This is the forearm of a panel-handling robot: a closed, stiff arm between elbow and wrist, with a belt inside.

Datum: elbow axis and the arm's underside. The wrist axis is 279.4 mm away.
- Elbow, below: a 106 mm spacer with a 44 mm spigot 3 mm high; six M4 screws on a 51 mm circle and six on a 92 mm circle; a 3 mm dowel 25.5 mm toward the wrist.
- Elbow, inside: the belt's fixed pulley, with a flange 51 mm across that starts at 9.5 mm; above it a cable tray 106 mm across.
- Wrist, below: shaft spigot 33.6 mm, six M4 screws on a 62 mm circle; a cap with four M3 screws on a 91 mm circle.
- Wrist, inside: pulley and belt, 98 mm across.
- Belt: 10 mm wide, middle at 16.3 mm. Its 10 mm wide tensioner turns on an M4 screw 148.5 mm along, 28.5 mm right.
- The hand sweeps over at 39 mm; only its hub, 100 mm across on the wrist axis, comes down to 35.5 mm.
- Hose and lead run inside, under the wrist pulley, then down through the floor into the cap and up the hollow wrist shaft. Two brackets hold them, 110 and 180 mm along and 8 mm left, each with two M3 screws 17 mm apart across the arm. A bonding lug has an M3 screw 145 mm along, 26 mm left. The belt must be reachable from above.
- Load: 25 N m at the elbow; droop matters.
- 150 a year.

Stress hardly matters: at mid length the section has about 71,000 mm⁴, so even the full 25 N m gives only about 10 MPa. Droop decides, so the metal goes into a floor 9 mm thick and walls of 4.5 mm, milled from solid 6061-T6 as an open tub.

The arm is 35 mm high, 4 mm under the hand; the hand's hub stands 0.5 mm higher than the rim, over the opening at the wrist. It is 120 mm wide at the elbow and 110 mm at the wrist, which leaves 101 mm inside for the 98 mm belt and pulley. Two screw circles pull the floor down over the whole face of the spacer.

A boss under the tensioner rises to 11.3 mm and puts the belt in its middle. A trough 4 mm deep in the floor takes hose and lead under the wrist pulley. A rebate 2.66 mm deep holds a flush cover, which ends 6 mm short of the wrist axis so that it lifts off with the hand in place: up out of the rebate, then out toward the elbow.

The part in build123d (millimetres):

```python
"""Outer link. Two circles of screws hold its thick floor down on the whole face of the elbow spacer."""

import math
from build123d import *

BEVEL = 0.8  # on the milled edges that show
SHEET_BREAK = 0.3  # on the mouth of the cover's rebate
SLIP = 0.03  # of a dowel in the piece that is set down on it
CORNER = 7  # inside corners of deep pockets
POINT = 140  # drill point
THREAD = {3: (0.5, 2.5), 4: (0.7, 3.3), 5: (0.8, 4.2), 6: (1, 5)}  # pitch, core hole
CLEARANCE = {3: (3.4, 6.5), 4: (4.5, 8), 5: (5.5, 10), 6: (6.6, 11)}  # hole, counterbore
LID_T = 2.66
PIVOT_BEARING = (30, 42, 7)
IDLER_BEARING = (17, 35, 10)
RING_SHARE = 0.3  # each ring's part of a bearing's section
LINK = 279.4
ELBOW_D = 120
WRIST_D = 110
OUTER_H = 35
RIM = 2.5
OUTER_LID_X = (60, 185)
LID_SCREW_INSET = 8
LID_END = LINK - 6  # the cover ends beside the hand's hub, so that it lifts off with the hand in place
RUNNING_GAP = 0.5
FLOOR, OUTER_FLOOR, WALL, BOSS_R = 5, 9, 4.5, 5.5
CAP_SCREW_R = 45.5
PIVOT_FLANGE_R = 31
PIVOT_SINK = 1
PIVOT_END_R = 11.5
FLOOR_SLOT, FLOOR_SLOT_W, TROUGH_END = (19.5, 46), 11, 80
NECK_D, NECK_SCREW_R, SPACER_PILOT, SPACER_SCREW_R = 60, 25.5, 44, 46
PITCH = 5
OUTER_TEETH = (30, 60)
OUTER_BELT_TEETH = 158
OUTER_BELT_Z = 16.3
BELT_STRETCH = 1
IDLER_X = 145
IDLER_THROW = 3.5
IDLER_BOSS_D = 20
OUTER_BOND_AT = (145, 26)
ELBOW_DOWEL = (3, 16)
BRACKET_X = (110, 180)
BRACKET_Y = 8
BRACKET_SCREW_Y = 8.5
BLOCK_BOSS_D = 100


def polar(r, angle):
    return r * math.cos(math.radians(angle)), r * math.sin(math.radians(angle))


def circle_of(r, count, first=0, x=0):
    return [(x + px, py) for px, py in (polar(r, first + k * 360 / count) for k in range(count))]


def on(points, z):
    """Places on a face that looks up."""
    return [Pos(x, y, z) for x, y in points]


def within(frame, places):
    return [frame * place for place in places]


def half_width(x, d0, d1):
    """Of a link's straight flank, x along it."""
    lean = math.asin((d0 - d1) / 2 / LINK)
    return (d0 / 2 - x * math.sin(lean)) / math.cos(lean)


def ring_od(bearing):
    """Outside of a bearing's inner ring: the largest shoulder that may touch it."""
    return round(bearing[0] + RING_SHARE * (bearing[1] - bearing[0]), 1)


def pitch_r(teeth, pitch=PITCH):
    return teeth * pitch / (2 * math.pi)


PIVOT_SCREWS, SPACER_SCREWS = circle_of(PIVOT_FLANGE_R, 6, 30), circle_of(SPACER_SCREW_R, 6)
NECK_SCREWS = circle_of(NECK_SCREW_R, 6, 30)
CAP_SCREWS = circle_of(CAP_SCREW_R, 4, 45)
FLANGE_PIN, END_PIN, NECK_PIN = ([(r, 0)] for r in (PIVOT_FLANGE_R, PIVOT_END_R, NECK_SCREW_R))
OUTER_LID_SCREWS = [(x, way * (half_width(x, ELBOW_D, WRIST_D) - LID_SCREW_INSET)) for x in OUTER_LID_X for way in (-1, 1)]
BRACKET_SCREWS = [(0, -BRACKET_SCREW_Y), (0, BRACKET_SCREW_Y)]


def belt_line(wheels):
    """For wheels (x, y, pitch radius) in anticlockwise order, the radius negative where the belt's back runs on one:
    for each, the heading at which the belt arrives, the length that lies on it and the straight run that follows."""
    leaving = []
    for (x0, y0, r0), (x1, y1, r1) in zip(wheels, wheels[1:] + wheels[:1]):
        span = math.hypot(x1 - x0, y1 - y0)
        leaving.append((math.atan2(y1 - y0, x1 - x0) - math.asin((r1 - r0) / span), math.sqrt(span ** 2 - (r1 - r0) ** 2)))
    return [(came, abs(r) * (math.copysign(1, r) * (goes - came) % math.tau), run) for (_, _, r), (came, _), (goes, run) in zip(wheels, leaving[-1:] + leaving, leaving)]


def link_wheels(teeth, belt_teeth):
    """A link's two pulleys, with the idler pushed in until the belt has its working stretch."""
    slack, taut = -80, 0
    for _ in range(40):
        y = (slack + taut) / 2
        wheels = [(0, 0, pitch_r(teeth[0])), (IDLER_X, y, -IDLER_BEARING[1] / 2 - BELT_BACK[PITCH]), (LINK, 0, pitch_r(teeth[1]))]
        line = belt_line(wheels)
        slack, taut = (y, taut) if line[1][1] > 50 or sum(wrap + run for _, wrap, run in line) < belt_teeth * PITCH + BELT_STRETCH else (slack, y)
    return wheels


BELT_BACK = {5: 1.17, 3: 0.85}  # beyond the pitch line
OUTER_WHEELS = link_wheels(OUTER_TEETH, OUTER_BELT_TEETH)
OUTER_IDLER = OUTER_WHEELS[1][:2]
UP = (Align.CENTER, Align.CENTER, Align.MIN)
DOWN = (Align.CENTER, Align.CENTER, Align.MAX)


def disc(d, z0, z1, at=(0, 0), mode=Mode.ADD):
    with Locations((*at, z0)):
        Cylinder(d / 2, z1 - z0, align=UP, mode=mode)


def holes(places, d, depth):
    with Locations(*places):
        Cylinder(d / 2, depth, align=DOWN, mode=Mode.SUBTRACT)


def drilled(places, d, depth):
    """Blind holes that end in the drill's point."""
    holes(places, d, depth)
    with Locations(*[place * Pos(0, 0, -depth) for place in places]):
        Cone(0, d / 2, d / 2 / math.tan(math.radians(POINT / 2)), align=DOWN, mode=Mode.SUBTRACT)


def tapped(places, size, depth):
    """Blind threads, with two pitches of core hole under them."""
    pitch, core = THREAD[size]
    holes(places, size, depth)
    drilled(places, core, depth + 2 * pitch)


def clearance(places, size, depth, sink=0):
    holes(places, CLEARANCE[size][0], depth)
    if sink:
        holes(places, CLEARANCE[size][1], sink)


def eased(sketch, radius):
    """The sketch with the inside corners that a cutter leaves when it is milled as a pocket."""
    return Face(sketch.face().outer_wire().offset_2d(-radius).offset_2d(radius))


def cut_down(face, z0, z1):
    extrude(Pos(0, 0, z0) * face, amount=z1 - z0, dir=(0, 0, 1), mode=Mode.SUBTRACT)


def raise_up(face, z0, z1):
    extrude(Pos(0, 0, z0) * face, amount=z1 - z0, dir=(0, 0, 1))


def rim_of(part, z):
    """Outer edges of the largest flat face at that height."""
    return max((f for f in part.faces().filter_by(Plane.XY) if abs(f.center().Z - z) < 1e-4), key=lambda f: f.bounding_box().diagonal).outer_wire().edges()


def link_outline(d0, d1, inset=0):
    lean = math.degrees(math.asin((d0 - d1) / 2 / LINK))
    (x0, y0), (x1, y1) = polar(d0 / 2 - inset, 90 - lean), polar(d1 / 2 - inset, 90 - lean)
    with BuildSketch() as outline:
        with BuildLine():
            Line((x0, -y0), (LINK + x1, -y1))
            ThreePointArc((LINK + x1, -y1), (LINK + d1 / 2 - inset, 0), (LINK + x1, y1))
            Line((LINK + x1, y1), (x0, y0))
            ThreePointArc((x0, y0), (inset - d0 / 2, 0), (x0, -y0))
        make_face()
    return outline.sketch.face()


def cover_outline(d0, d1, play=0):
    with BuildSketch() as outline:
        add(link_outline(d0, d1, RIM + play))
        with Locations((LID_END - play, 0)):
            Rectangle(d0, d0, align=(Align.MIN, Align.CENTER), mode=Mode.SUBTRACT)
        fillet(outline.vertices().group_by(Axis.X)[-1], CORNER - play)
    return outline.sketch.face()


def room_of(outline, screws):
    """A tub's pocket: its inside outline less the bosses for the cover's screws."""
    with BuildSketch() as room:
        add(outline)
        for x, y in screws:
            with Locations((x, y + math.copysign(BOSS_R, y))):
                SlotCenterToCenter(2 * BOSS_R, 2 * BOSS_R, rotation=90, mode=Mode.SUBTRACT)
    return eased(room.sketch, CORNER)


def link_tub(link, d0, d1, room, height, screws, floor):
    """The body, its pocket down to floor, and the rebate and threads for the cover."""
    raise_up(link_outline(d0, d1), 0, height)
    chamfer(rim_of(link, 0) + rim_of(link, height), BEVEL)
    cut_down(cover_outline(d0, d1), height - LID_T, height)
    cut_down(room_of(room, screws), floor, height)
    chamfer(link.faces().sort_by(Axis.Z)[-1].inner_wires()[0].edges(), SHEET_BREAK)
    tapped(on(screws, height - LID_T), 3, 7.5)


def floor_slot(end):
    with BuildSketch() as slot:
        with Locations((LINK - FLOOR_SLOT[0], 0)):
            RectangleRounded(end - FLOOR_SLOT[0], FLOOR_SLOT_W, 3.5, align=(Align.MAX, Align.CENTER))
    return slot.sketch


def link_floor(idler, belt_z, floor):
    """The idler's boss, and at the far end the seat of the next pivot with the cables' way under it."""
    pivot, stud, top = Pos(LINK, 0), (idler[0] + IDLER_THROW, idler[1]), belt_z - IDLER_BEARING[2] / 2
    disc(IDLER_BOSS_D, floor, top, stud)
    holes(on([stud], top), 4, top)
    disc(ring_od(PIVOT_BEARING), 0, floor, (LINK, 0), Mode.SUBTRACT)
    clearance(within(pivot, on(PIVOT_SCREWS, floor)), 4, floor, sink=floor - FLOOR + PIVOT_SINK)
    holes(within(pivot, on(CAP_SCREWS, floor)), 3, floor)
    cut_down(floor_slot(FLOOR_SLOT[1]), 0, floor)


with BuildPart() as link:
    link_tub(link, ELBOW_D, WRIST_D, link_outline(ELBOW_D - 2 * WALL, BLOCK_BOSS_D + 2 * RUNNING_GAP), OUTER_H, OUTER_LID_SCREWS, OUTER_FLOOR)
    link_floor(OUTER_IDLER, OUTER_BELT_Z, OUTER_FLOOR)
    cut_down(floor_slot(TROUGH_END), FLOOR, OUTER_FLOOR)  # takes hose and lead under the wrist pulley
    disc(NECK_D + 2, FLOOR, OUTER_FLOOR, mode=Mode.SUBTRACT)
    disc(SPACER_PILOT, 0, FLOOR, mode=Mode.SUBTRACT)
    clearance(on(NECK_SCREWS, FLOOR), 4, FLOOR)
    clearance(on(SPACER_SCREWS, OUTER_FLOOR), 4, OUTER_FLOOR)
    holes(on(NECK_PIN, FLOOR), ELBOW_DOWEL[0] + SLIP, FLOOR)
    holes([Pos(x, BRACKET_Y) * place for x in BRACKET_X for place in on(BRACKET_SCREWS, OUTER_FLOOR)], 3, OUTER_FLOOR)
    tapped(on([OUTER_BOND_AT], OUTER_FLOOR), 3, 6)

result = link.part
```
